Please design the fixed axle on which a vehicle's drive wheel turns. It stands on the outer face of a 15 mm steel arm; all distances are outward from that face.

The arm has an 80 mm bore. The gear reducer's spigot fills the inner 3 mm of the far side. Four M8 screws on a 100 mm circle pass through the arm into the reducer. The wheel's inner face is at 8 mm. In the wheel are a lip seal for a 60 mm shaft, from 8 to 16, and two bearings, 50 × 80 × 16, from 16 to 48. Their inner rings stand still under the load, and must slide on and be held endways. A turning sleeve, 34 mm in diameter, runs through the middle from the reducer to the outside of the wheel.

The wheel, 180 mm in diameter and centred at 33 mm, carries up to 2.7 kN, with up to 1.2 kN sideways at the floor. 240 a year, indoors.

The sleeve makes this a hollow axle: a 36 mm bore leaves 1 mm round it. The bearings give 50 mm outside, so the wall is 7 mm. At the bearing shoulder, 2.7 kN × 17 mm and 1.2 kN × 90 mm add up to 154 N m at most. On a section modulus of 8,970 mm³ that is 17 MPa, which C45 carries easily. The steel is chosen for the seal track rather than for strength: C45 as supplied is too soft for it, at about 200 HB, but takes induction hardening. The 60 mm diameter must be hardened to at least 45 HRC and then plunge-ground.

It is turned in one piece, so the seats run true to the 79.96 mm spigot that centres it in the arm. The journal is 49.98 mm, a sliding fit, because a ring that stands still under its load doesn't creep. A shoulder at 16 mm and a circlip groove at 48 hold both bearings.

The 7 mm flange stops 1 mm short of the wheel. Its screws are therefore countersunk, and its 122 mm diameter leaves 2 mm outside their heads.

The model, in FreeCAD:

```python
"""Spindle."""

import math
import FreeCAD as App
import Part
from FreeCAD import Vector

REDUCER_SPIGOT = 80
REDUCER_CIRCLE = 100
SPINDLE_FLANGE, SPINDLE_BORE, SPINDLE_L, SEAL, WHEEL_BEARING = (122, 7), 36, 53, (60, 75, 8), (50, 80, 16)
CIRCLIP_GROOVE = (47, 2.15)
SPINDLE_SEAT = SPINDLE_FLANGE[1] + 1 + SEAL[2]
SPINDLE_CLIP = SPINDLE_SEAT + 2 * WHEEL_BEARING[2]
CLEAR = {3: 3.4, 4: 4.5, 5: 5.5, 6: 6.6, 8: 9, 10: 11}
SINK = 2.24  # ISO 10642 head, times the thread


def polar(circle, angles):
    return [(circle / 2 * math.cos(math.radians(a)), circle / 2 * math.sin(math.radians(a))) for a in angles]


def ring(circle, count=4, start=45):
    return polar(circle, [start + k * 360 / count for k in range(count)])


def holes(spots, d, depth, z):
    """Plain holes, from level z down."""
    return [Part.makeCylinder(d / 2, depth, Vector(x, y, z - depth)) for x, y in spots]


def countersinks(spots, thread, depth, z):
    sink = (SINK - 1) * thread / 2
    cones = [Part.makeCone(thread / 2, SINK * thread / 2, sink, Vector(x, y, z - sink)) for x, y in spots]
    return holes(spots, CLEAR[thread], depth, z) + cones


def turn(outline):
    """Revolves an outline of (diameter, z) about z."""
    points = [Vector(d / 2, 0, z) for d, z in outline]
    face = Part.Face(Part.makePolygon(points + points[:1]))
    return face.revolve(Vector(0, 0, 0), Vector(0, 0, 1), 360)


JOURNAL = WHEEL_BEARING[0] - 0.02  # g6: the inner rings stand still under the load, and slide on between shoulder and circlip
SPINDLE_OUTSIDE = [(JOURNAL - 2, SPINDLE_L), (JOURNAL, SPINDLE_L - 1), (JOURNAL, SPINDLE_SEAT), (SEAL[0] - 2, SPINDLE_SEAT), (SEAL[0], SPINDLE_SEAT - 2),
                   (SEAL[0], SPINDLE_FLANGE[1]), SPINDLE_FLANGE, (SPINDLE_FLANGE[0], 0)]
SPINDLE_SPIGOT = [(REDUCER_SPIGOT - 1.04, -5), (REDUCER_SPIGOT - 0.04, -4.5), (REDUCER_SPIGOT - 0.04, 0)]

p = turn(SPINDLE_OUTSIDE + SPINDLE_SPIGOT[::-1] + [(SPINDLE_BORE, -5), (SPINDLE_BORE, SPINDLE_L)])
d, w = CIRCLIP_GROOVE
p = p.cut(turn([(d, SPINDLE_CLIP + w), (SEAL[0], SPINDLE_CLIP + w), (SEAL[0], SPINDLE_CLIP), (d, SPINDLE_CLIP)]))
for tool in countersinks(ring(REDUCER_CIRCLE), 8, SPINDLE_FLANGE[1], SPINDLE_FLANGE[1]):
    p = p.cut(tool)

result = p.removeSplitter()
Part.show(result)
```
